This part closes the top of a robot's chassis against rain. Take the middle of its underside as datum, x across and y along.

It lies on two frame flanges, x = 157 to 187 on either side and y = ±177, with M6 nuts at x = ±170, y = 0 and ±150. Two rails, 30 wide, stand on it over those nuts and bring down about 200 N from the upper body. Between them two cross rails, 20 wide, lie on the lid at y = 48 and 128, under the camera head's posts, and end at x = ±154.5. At each end a cover's lip lies 2 mm below the datum and carries a foam strip, 3 thick when free and 6 wide, centred at y = ±257. Along both sides, a flat foam gasket is pressed inwards against whatever edge stands at x = ±187, and it has to seal round the corners. Two cable ducts, 44 across, pass through at (0, −138) and (0, 165).

One a robot, 150 a year.

The sides must end exactly at ±187, because their cut edges are the sealing faces. That rules out a folded rim, so the lid is a flat laser-cut sheet, 374 × 524. Its ends reach y = ±262, 2 mm past the foam strips, and water drips off outside them.

The corners have a radius of only 1.5; a larger one would open a gap behind the side gaskets.

The rails' load goes straight through the sheet into the flanges as pressure. The cross rails end 2.5 mm short of the flanges, but even if all 200 N came down at their four ends, the sheet would bend there with only 50 × 2.5 / (20 × 2² / 6) = 9 N/mm², against a yield point of about 160. So 2 mm of 5052 is enough, and the lid weighs about 1 kg. The screw holes are 6.6, and the rails are screwed down on sealant, which keeps the rain out of them. The duct holes are 44.8, which leaves 0.4 all round for adhesive. Paint protects the outside.

The part in CadQuery (millimetres):

```python
"""Chassis lid."""

import cadquery as cq

CLEAR = {3: 3.4, 4: 4.5, 5: 5.5, 6: 6.6}  # ISO 273 medium

BASE_HALF_X = 187
SEALED_CORNER = 1.5
LID_T = 2
LID_HALF_Y = 262
FRAME_BOLT_X = 170
RAIL_BOLT_Y = (-150, 0, 150)
RAIL_HOLES = [(s * FRAME_BOLT_X, y) for s in (1, -1) for y in RAIL_BOLT_Y]
DUCTS = [(0, -138), (0, 165)]
DUCT_D = 44


lid = (
    cq.Workplane("XY")
    .box(2 * BASE_HALF_X, 2 * LID_HALF_Y, LID_T, centered=(True, True, False))
    .edges("|Z")
    .fillet(SEALED_CORNER)
)
for points, d in ((RAIL_HOLES, CLEAR[6]), (DUCTS, DUCT_D + 0.8)):
    lid = lid.cut(cq.Workplane("XY").pushPoints(points).circle(d / 2).extrude(LID_T))

result = lid
```
